Design the tilting seat for a 350 g camera in a drone's gimbal. Datum: the pitch axis where it crosses the roll axis; x to the left, y to the rear, z up.

The camera's base lies at z = −26. Its body runs from x = −45 to 63, with strap eyes 3 mm beyond. Its 1/4-20 socket is at (24, 0), and the screw's head is 20 mm across. For balance the camera must shift 2 mm sideways and 7 mm fore and aft.

At x = 73 a motor drum mates, with a 9.96 mm spigot and four M2.5 screws on a 19 mm circle at 45°. At x = −58 a shaft mates, with the same spigot and three M2.5 on a 16 mm circle, one of them straight up. Both must be in line.

Under the seat go a taped box, 32 × 22 mm, at (−26, 7), and two cable clips screwed at (−48, 1) and (66, 1). The clips' screws go in from above; their heads are 4.2 mm across and 1.8 mm high.

The yoke's cheeks are at x = ±75; screw heads stand 1.8 mm proud of them, 33 mm or more from the axis. 150 a year.

A floor between two uprights is a channel, so I cut one blank from 2 mm 5052 sheet and bend both sides up. The alloy bends without cracking, and a laser blank needs no tooling.

The uprights' outer faces stand at −58 and 73, where shaft and drum meet them, which leaves 5 mm or more beside the strap eyes. Bending is not accurate enough to put two bores in line, so both 10 mm bores are reamed together in a jig afterwards. The clips' holes are drilled there too, because they lie near the bends.

The floor is 40 mm deep. Each upright narrows from that to a 14 mm radius round the axis, which saves mass. The floor's corners sweep a 34 mm circle, but the bends draw them in, clear of the cheeks' screw heads.

A slot of 11.4 × 22 mm round the 6.35 mm camera screw lets the screw move 2.5 mm to each side and 7.8 mm fore and aft, and the 20 mm head still bridges its width. Two windows beside it lighten the floor and leave it whole under the taped box.

Raised heads on the clips' screws would stand on the floor 0.9 mm from the camera's sides, and stop it 1.1 mm short of the 2 mm of sideways trim. So both clip holes have a 90° countersink from above, 4.4 mm across and 1 mm deep, and the camera slides over flush heads. I ask the clips' designer for countersunk 2.2 × 6.5 mm tapping screws in place of those with 1.8 mm heads. A long 6 mm spotting drill cuts the countersinks, because a chuck would meet the upright, 5 mm from the centre of the hole at x = 66.

CAD program (FreeCAD, mm):

```python
"""Camera cradle. A channel bent from one blank. y = z = 0 is the pitch axis."""

import math
import FreeCAD as App
import Part
from FreeCAD import Vector

M2_CLEAR = 2.4
M25_CLEAR = 2.9
CORNERS = (45, 135, 225, 315)
LEAD_IN = 0.4
GIMBAL_Y, GIMBAL_Z = -25, -139  # where the roll and pitch axes cross, from the aircraft's origin; CRADLE_Z and CLIP_Y count from there too
GIMBAL_PCD = 19
SHEET_T = 2
BEND_R = 2
STUB_PCD = 16
CRADLE_BORE = 10
CRADLE_X, CRADLE_Z, CRADLE_W, CRADLE_R = (-58, 73), -165, 40, 14
CRADLE_LOW = CRADLE_Z - SHEET_T - GIMBAL_Z
BALANCE_SLOT, CRADLE_WINDOWS = (11.4, 22, 3.3), [(0, 14, 16, 5), (50, 14, 16, 5)]  # the camera is trimmed both ways in the slot
CLIP_X = (-48, 66)
CLIP_Y = -38
CLIP_REACH = 14
CLIP_SINK_D = 4.4  # for countersunk tapping screws 2.2
LENS_X = 24


def polar(r, angle):
    return r * math.cos(math.radians(angle)), r * math.sin(math.radians(angle))


def motor_holes():
    return [polar(GIMBAL_PCD / 2, a) for a in CORNERS]


def stub_holes():
    return [polar(STUB_PCD / 2, a) for a in (60, 180, 300)]


def cradle_side():
    """An upright of the cradle seen from the side, about the pitch axis."""
    low = CRADLE_LOW
    points = [(-CRADLE_R, 0), (-CRADLE_W / 2, low + 8), (-CRADLE_W / 2, low - 1), (CRADLE_W / 2, low - 1), (CRADLE_W / 2, low + 8), (CRADLE_R, 0)]
    outline = Part.makePolygon([Vector(0, y, z) for y, z in points])
    top = Part.Arc(Vector(0, CRADLE_R, 0), Vector(0, 0, CRADLE_R), Vector(0, -CRADLE_R, 0)).toShape()
    return Part.Face(Part.Wire(outline.Edges + [top]))


def cradle_holes():
    """Screw holes (y, z) of the upright at the stub shaft, and of that at the motor."""
    return [(y, -x) for x, y in stub_holes()], motor_holes()


def rounded_box(length, width, height, corner, r, axis):
    """A box with its four edges along the axis rounded."""
    box = Part.makeBox(length, width, height, corner)
    edges = [e for e in box.Edges if abs(e.tangentAt(e.FirstParameter).dot(axis)) > 0.9]
    return box.makeFillet(r, edges)


def countersunk_hole(r, sink_r, depth, at, way):
    """Cutters of a hole with a 90 degree countersink, from its mouth inwards."""
    return [Part.makeCylinder(r, depth, at, way), Part.makeCone(sink_r, 0, sink_r, at, way)]


CLIP_SCREWS = [(x, CLIP_Y + CLIP_REACH - GIMBAL_Y) for x in CLIP_X]
X, Y, Z = Vector(1, 0, 0), Vector(0, 1, 0), Vector(0, 0, 1)

(left, right), low, side = CRADLE_X, CRADLE_LOW, cradle_side()
outer, inner = [
    rounded_box(right - left + 2 * grow, CRADLE_W, 100, Vector(left - grow, -CRADLE_W / 2, low - grow), BEND_R + SHEET_T + grow, Y)
    for grow in (0, -SHEET_T)
]
side.translate(Vector(left - 1, 0, 0))
cradle = outer.cut(inner).common(side.extrude(Vector(right - left + 2, 0, 0)))

cutters = []
for x, way, holes in zip(CRADLE_X, (-1, 1), cradle_holes()):
    # reamed in line after bending
    cutters += countersunk_hole(CRADLE_BORE / 2, CRADLE_BORE / 2 + LEAD_IN, SHEET_T, Vector(x, 0, 0), Vector(-way, 0, 0))
    for y, z in holes:
        cutters.append(Part.makeCylinder(M25_CLEAR / 2, 2 * SHEET_T, Vector(x - SHEET_T, y, z), X))

# the balance slot is for the 1/4-20 UNC camera screw
for x, length, width, r in [(LENS_X, *BALANCE_SLOT)] + CRADLE_WINDOWS:
    cutters.append(rounded_box(length, width, SHEET_T, Vector(x - length / 2, -width / 2, low), r, Z))

for x, y in CLIP_SCREWS:  # the camera slides over the clips' flush screws
    cutters += countersunk_hole(M2_CLEAR / 2, CLIP_SINK_D / 2, SHEET_T, Vector(x, y, low + SHEET_T), -Z)

for cutter in cutters:
    cradle = cradle.cut(cutter)

result = cradle.removeSplitter()
Part.show(result)
```
